This part holds a robot shoulder's motor and joins it to the gear and the arm's casting. Datum: the gear's rear face, z = 0; depths run toward the motor.

- Gear: 110 mm across, twelve M5 positions on a 100 mm circle. Ten screws go on into the casting; two opposite ones hold gear and motor together on the bench. Grease must not escape at this face.
- Casting: 90 mm bore, seat at 10 mm depth, 115 mm recess above it.
- Shaft seal 32 × 4 mm at 0 to 4 mm.
- Sliding ball bearing, 37 × 7 mm, at 8 to 15 mm, with a 2 mm wave spring on its gear side.
- Stator 76 × 26 mm, front face at 24 mm, to be bonded in. Its windings, 70 mm across, reach 6 mm further forward.
- End shield: 76 mm spigot, face at 66 mm, four M3 on an 83 mm circle.

Peak joint torque is 250 Nm, and the stator's heat must reach the casting. 300 a year.

Stator, bearing and gear must share one axis, and the stator must lose its heat. A single turned piece of 6061-T6 does both; holes and threads follow on the mill, then anodising.

The body is 89.9 mm across, so it slides into the 90 mm bore. Its stator bore is 76.05 mm, which leaves a 6.9 mm wall with room for the end shield's M3 threads. The same bore takes the end shield's spigot. Ahead of the stator it steps to 72 mm, which gives a shoulder and clears the windings by 1 mm all round.

The flange is 114 mm across. A rim 3 mm high centres the gear, and 10 mm of metal remains under it. It has ten clearance holes, two M5 threads and an O-ring groove inside the screw circle. At 6 kN each, the ten screws hold 10 × 6000 × 0.15 × 0.05 = 450 Nm by friction, above the 250 Nm peak.

The model, in CadQuery:

```python
"""J2 motor housing. Z is the joint's axis; the gear's rear face, the brief's datum, lies at z = -48 here, and depths run toward -Z."""

from math import cos, radians, sin, tan
import cadquery as cq

LEAD_IN = 0.5
SLIP = 0.04
K5 = 0.01  # interference of a bearing's ring, or its play where it slides
PITCH = {3: 0.5}
CLEAR = {5: 5.5}


def polar(r, angle, x=0, y=0):
    return (x + r * cos(radians(angle)), y + r * sin(radians(angle)))


def circle_of(pcd, count, first=0):
    return [polar(pcd / 2, first + 360 * k / count) for k in range(count)]


PLATE_T = 14
GEAR25 = dict(od=110, long=34)
GEAR_BACK = -PLATE_T - GEAR25["long"]
DRIVE_FLANGE_D, DRIVE_SEAT, HOUSING_D, HOUSING_PLAY, HOUSING_END = 114, -58, 90, 0.1, -114
STATOR_D = 76
STATOR_Z = -72
FRONT_BEARING_Z = -63
SPRING_H = 2
SHIELD_BOLTS = circle_of(83, 4, 45)
SPLINE_HOLES = circle_of(100, 12, 15)
GEAR32 = dict(outer=SPLINE_HOLES[1:6] + SPLINE_HOLES[7:], keep=SPLINE_HOLES[::6], m=5)

CORD, CORD_GROOVE = 1.5, (2, 1.2)  # O-ring cord; width and depth of its groove
J2_HOUSING_RING = 86

c = LEAD_IN
front = GEAR_BACK + 3
body_r = (HOUSING_D - HOUSING_PLAY) / 2
flange_r = DRIVE_FLANGE_D / 2
stator_r = (STATOR_D + 0.05) / 2
room_r = (STATOR_D - 4) / 2
bearing_r = (37 + K5) / 2
bearing_end = FRONT_BEARING_Z + 7 + SPRING_H
gear_r = (GEAR25["od"] + SLIP) / 2

outside = [
    (body_r - c, HOUSING_END), (body_r, HOUSING_END + c), (body_r, DRIVE_SEAT),
    (flange_r - c, DRIVE_SEAT), (flange_r, DRIVE_SEAT + c), (flange_r, front - c), (flange_r - c, front),
]
inside = [
    (stator_r + c, HOUSING_END), (stator_r, HOUSING_END + c), (stator_r, STATOR_Z),
    (room_r + c, STATOR_Z), (room_r, STATOR_Z + c), (room_r, FRONT_BEARING_Z),
    (bearing_r + c, FRONT_BEARING_Z), (bearing_r, FRONT_BEARING_Z + c), (bearing_r, bearing_end),
    (14 + c, bearing_end), (14, bearing_end + c), (14, GEAR_BACK - 4 - c), (14 + c, GEAR_BACK - 4),
    (16, GEAR_BACK - 4), (16, GEAR_BACK - c), (16 + c, GEAR_BACK),
    (gear_r, GEAR_BACK), (gear_r, front - c), (gear_r + c, front),
]
housing = cq.Workplane("XZ").polyline(outside + inside[::-1]).close().revolve(360, (0, 0, 0), (0, 1, 0))

gear_face = cq.Workplane("XY", origin=(0, 0, GEAR_BACK))

# drive screws
drive_screws = gear_face.pushPoints(GEAR32["outer"]).circle(CLEAR[GEAR32["m"]] / 2).extrude(-11)

# screws that keep the gear on
keep_screws = gear_face.pushPoints(GEAR32["keep"]).circle(GEAR32["m"] / 2).extrude(-11.5)

# O-ring
groove_r = (J2_HOUSING_RING + CORD) / 2
groove_w, groove_depth = CORD_GROOVE
groove = gear_face.circle(groove_r + groove_w / 2).circle(groove_r - groove_w / 2).extrude(-groove_depth)

# end shield screws
tap_d, tap_depth = 3, 9
drill_r = (tap_d - PITCH[tap_d]) / 2
drill_depth = tap_depth + 2 * PITCH[tap_d]
tapped_hole = (
    cq.Workplane("XZ")
    .polyline([
        (0, 0), (tap_d / 2, 0), (tap_d / 2, tap_depth), (drill_r, tap_depth),
        (drill_r, drill_depth), (0, drill_depth + drill_r / tan(radians(70))),
    ])
    .close()
    .revolve(360, (0, 0, 0), (0, 1, 0))
    .val()
)
shield_screws = (
    cq.Workplane("XY", origin=(0, 0, HOUSING_END))
    .pushPoints(SHIELD_BOLTS)
    .eachpoint(lambda loc: tapped_hole.moved(loc), useLocalCoordinates=True)
)

result = housing.cut(drive_screws).cut(keep_screws).cut(groove).cut(shield_screws)
```
